- Front sheet of a welded bracket that hangs a laser scanner low at each end of a robot; 300 a year.
- Datum: ground below the robot's centre; x across, y outward, z up, in mm.
- Above: two round bumper arms along y, undersides at z 215, x ±112; an M5 screw comes down through each at y 438. A 22 mm bumper tube runs across their ends, its axis at y 484, z 225.
- Below: scanner shelf, top at z 40, welded on.
- Scanner: back at y 451, centre at y 476, top at z 110. Its 270° view must stay clear between z 74 and 104.
- Cables: leave the scanner at x 0, z 58. A 15 mm plug must pass beside a 3.5 mm lead.
- Sides: two sheets, swept back 40° and leaning out 38°, weld to its edges. Behind them, two cheeks weld under its head at x ±122.
- Load: a bump on the shelf pulls the bracket down with 1,440 N.
- Rain and dirt.

The view decides the lower half. At y 445 the edges of a 270° field are 31 mm either side of the middle, so an upright stem 44 mm wide stays out of sight up to z 108, above the scanning window.

From there the sheet leans outward by 20° and widens to 192 mm to meet the side sheets. It then folds back level under the arms into a head of 248 × 62 mm, with 6.4 mm holes for M5 clinch nuts. The fold's inside radius is 6 mm: at the knee's 4 mm it would pass only 0.4 mm from the bumper tube, too little for a bent and welded sheet. At 6 mm it clears the tube by 1.4 mm.

The head's fold is about 44 mm from the screws. 5052-H32 yields at 193 MPa, but welding softens it to about 90 within some 30 mm of each seam, so only the middle 132 mm of the fold counts. If that carried the whole pull, 1,440 × 44 over 352 mm³ would be 180 MPa at 4 mm. At 3 mm it would be 320, so 4 mm it is. The cheeks, which meet the head 10 mm from the screws, relieve it.

One 20 mm hole in the stem passes plug and lead together. The blank is laser cut, bent twice and tumbled, because hands reach round it.

CAD program (CadQuery, mm):

```python
"""Bracket face. The origin lies at y 445, z 40 of the brief's datum; the axes run the same way."""

from math import cos, radians, sin, tan
import cadquery as cq

CLINCH = {3: (4.2, 6.3, 1.5), 4: (5.4, 7.9, 2), 5: (6.4, 8.7, 2), 6: (8.7, 11, 4)}  # clinch nuts: hole, body, height
SIDES = (1, -1)
HULL_R = 4
BUMPER_Z = 225
ARM_X = 112
ARM_D = 20
HANGER_Y = 438
SHELF_Z = 40
FACE_Y = 445
FACE_T = 4
STEM_HALF = 22
BRACKET_KNEE = 68
FACE_LEAN = 20
WING_LEAN = 38
WING_SWEEP = 40
BEND_RUN = 7
HEAD_R, HEAD_RUN = 6, 9  # the head's fold is rounder than the knee, to clear the bumper tube, and starts lower
HEAD_Z, HEAD_SIZE = BUMPER_Z - ARM_D / 2 - FACE_T, (248, 62)  # the face folds back under both arms
LEAD_Z = SHELF_Z + 18
LEAD_HOLE = 20


def folded(points, thickness, radius, half_width):
    """A sheet with one fold, centred on x: the metal lies left of the line through the three (y, z) points."""
    start, bend, end = [cq.Vector(*p) for p in points]
    a, b = (bend - start).normalized(), (end - bend).normalized()
    left_a, left_b = cq.Vector(-a.y, a.x), cq.Vector(-b.y, b.x)
    other = bend + (left_a + left_b) * (thickness / (1 + left_a.dot(left_b)))
    outer, inner = (bend, other) if a.cross(b).z > 0 else (other, bend)
    return (
        cq.Workplane("YZ")
        .polyline([start, bend, end, end + left_b * thickness, other, start + left_a * thickness])
        .close()
        .extrude(half_width, both=True)
        .edges(cq.selectors.NearestToPointSelector((0, inner.x, inner.y)))
        .fillet(radius)
        .edges(cq.selectors.NearestToPointSelector((0, outer.x, outer.y)))
        .fillet(radius + thickness)
    )


def leaning(angle):
    """The back of a bracket sheet above its knee; y runs up the sheet."""
    return cq.Plane((0, 0, BRACKET_KNEE), (1, 0, 0), (0, -cos(radians(angle)), sin(radians(angle))))


def up_the_sheet(plane, run):
    point = plane.origin + plane.yDir * run
    return point.y, point.z


FACE_SPREAD = (tan(radians(WING_LEAN)) - tan(radians(FACE_LEAN)) * cos(radians(WING_SWEEP))) / sin(radians(WING_SWEEP))
BRACKET_H = HEAD_Z - SHELF_Z

plane, steep, hanger = leaning(FACE_LEAN), cos(radians(FACE_LEAN)), HANGER_Y - FACE_Y
top = (BRACKET_H - BRACKET_KNEE) / steep
half = [(STEM_HALF + run * steep * FACE_SPREAD, run) for run in (BEND_RUN, top - HEAD_RUN)]
foot = [up_the_sheet(plane, BEND_RUN), (0, BRACKET_KNEE), (0, 0)]
head = [(hanger - HEAD_SIZE[1] / 2, BRACKET_H), up_the_sheet(plane, top), up_the_sheet(plane, top - HEAD_RUN)]

wings = (
    cq.Workplane(plane)
    .polyline(half + [(-x, run) for x, run in half[::-1]])
    .close()
    .extrude(-FACE_T)
)
pad = (
    cq.Workplane("XY", origin=(0, hanger, BRACKET_H))
    .rect(*HEAD_SIZE)
    .extrude(FACE_T)
    .edges("|Z")
    .fillet(6)
)
clinch_holes = (
    cq.Workplane("XY", origin=(0, hanger, BRACKET_H))
    .pushPoints([(side * ARM_X, 0) for side in SIDES])
    .circle(CLINCH[5][0] / 2)
    .extrude(FACE_T)
)
lead_hole = (
    cq.Workplane("XZ", origin=(0, 0, LEAD_Z - SHELF_Z))
    .circle(LEAD_HOLE / 2)
    .extrude(-FACE_T)
)

result = (
    folded(foot, FACE_T, HULL_R, STEM_HALF)
    .union(wings)
    .union(folded(head, FACE_T, HEAD_R, half[1][0]))
    .union(pad)
    .cut(clinch_holes)
    .cut(lead_hole)
)
```
